Two small pressure switches must be readable through the front of a robot's sheet-metal hood, yet stay behind with their tubes when the hood is lifted off. Design what holds them. Take as datum the switches' vertical centreline, where the hood wall's inner face meets the level of the saddle's top. The switches sit 30 and 66 mm up; each has a 31 mm square face and a 26.8 mm square body that clips into a panel from the front. An opening in the hood wall, 35 mm wide and centred on them, runs from the wall's lower edge to 84.5 mm up, so the hood can lift off past the faces. The saddle offers two M4 threads, 6 mm left and 10 mm right of the centreline and 21.5 mm behind the wall. One M4 screw through the hood wall, 15 mm left and 137 mm up, must find a thread here and steady the hood. The switches weigh 45 g each; the whole moves with the saddle. 400 a year.

The switches need an upright panel and the saddle needs a foot, so one L-shaped strip with a single bend does the job. It is laser-cut from 2 mm DC01, bent and powder-coated.

Both windows are cut in the same blank, which keeps the two displays in line. Their 36 mm pitch leaves 5 mm between the faces and an 8.8 mm web between the holes. Powder coat adds up to 0.1 mm to each edge, so windows cut at 27 mm could shrink to 26.8 mm and leave the bodies no play. The laser cuts them 27.2 mm square, so that at least 27 mm remains after coating.

The upright lies against the hood wall and rises to 148 mm, 11 mm above the hood's screw. A self-clinching nut is pressed in there, so the screw goes in from the front and nobody has to reach behind the panel. The foot runs 31.5 mm back from the wall and carries the two clearance holes. The strip is 48 mm wide, which leaves at least 8.4 mm of metal beside each window.

CAD program (OpenSCAD, mm):

```openscad
/*
Gauge bracket.

The origin lies level with the saddle's top, 138 mm left of the switches' centreline and 93.5 mm behind the hood wall's inner face.
Seen from the front, x runs to the right, y to the back and z up.
*/

$fn = 96;
eps = 0.01;

CLEARANCE = 4.5;  // M4
CLINCH_HOLE = 5.4;
SHEET = 1.5;      // covers
STOUT_SHEET = 2;  // cabinet and brackets. Inside bend radius: one thickness

HOOD_FRONT = -95;
GAUGE_X = 138;
GAUGE_Z = [30, 66];
GAUGE_HOLE = 27.2;  // as cut; powder coat takes up to 0.1 at each edge
GAUGE_HOLE_R = 1;
GAUGE_BRACKET_X = [112, 160];
GAUGE_BRACKET_H = 148;
GAUGE_FOOT_END = -62;
GAUGE_FOOT_SCREWS = [[132, -72], [148, -72]];  // x, y
HOOD_FRONT_SCREW = [123, 137];                 // x, z

wall = HOOD_FRONT + SHEET;

function arc(centre, r, from, to, steps = 24) =
    [for (k = [0 : steps])
        let (a = from + (to - from) * k / steps)
        centre + r * [cos(a), sin(a)]];

// The section of the bent strip, with y to the right and z up.
module bent_strip(t) {
    bend = [wall + 2 * t, 2 * t];
    polygon(concat(
        [[GAUGE_FOOT_END, 0], [GAUGE_FOOT_END, t]],
        arc(bend, t, 270, 180),
        [[wall + t, GAUGE_BRACKET_H], [wall, GAUGE_BRACKET_H]],
        arc(bend, 2 * t, 180, 270)
    ));
}

// Cuts a 2D shape through the upright wall at x, z.
module through_wall(x, z) {
    translate([x, wall - eps, z])
        rotate([-90, 0, 0])
            linear_extrude(STOUT_SHEET + 2 * eps)
                children();
}

difference() {
    translate([GAUGE_BRACKET_X[0], 0, 0])
        rotate([90, 0, 90])
            linear_extrude(GAUGE_BRACKET_X[1] - GAUGE_BRACKET_X[0])
                bent_strip(STOUT_SHEET);

    for (z = GAUGE_Z)
        through_wall(GAUGE_X, z)
            offset(r = GAUGE_HOLE_R)
                square(GAUGE_HOLE - 2 * GAUGE_HOLE_R, center = true);

    for (p = GAUGE_FOOT_SCREWS)
        translate([p[0], p[1], -eps])
            cylinder(d = CLEARANCE, h = STOUT_SHEET + 2 * eps);

    through_wall(HOOD_FRONT_SCREW[0], HOOD_FRONT_SCREW[1])
        circle(d = CLINCH_HOLE);
}
```
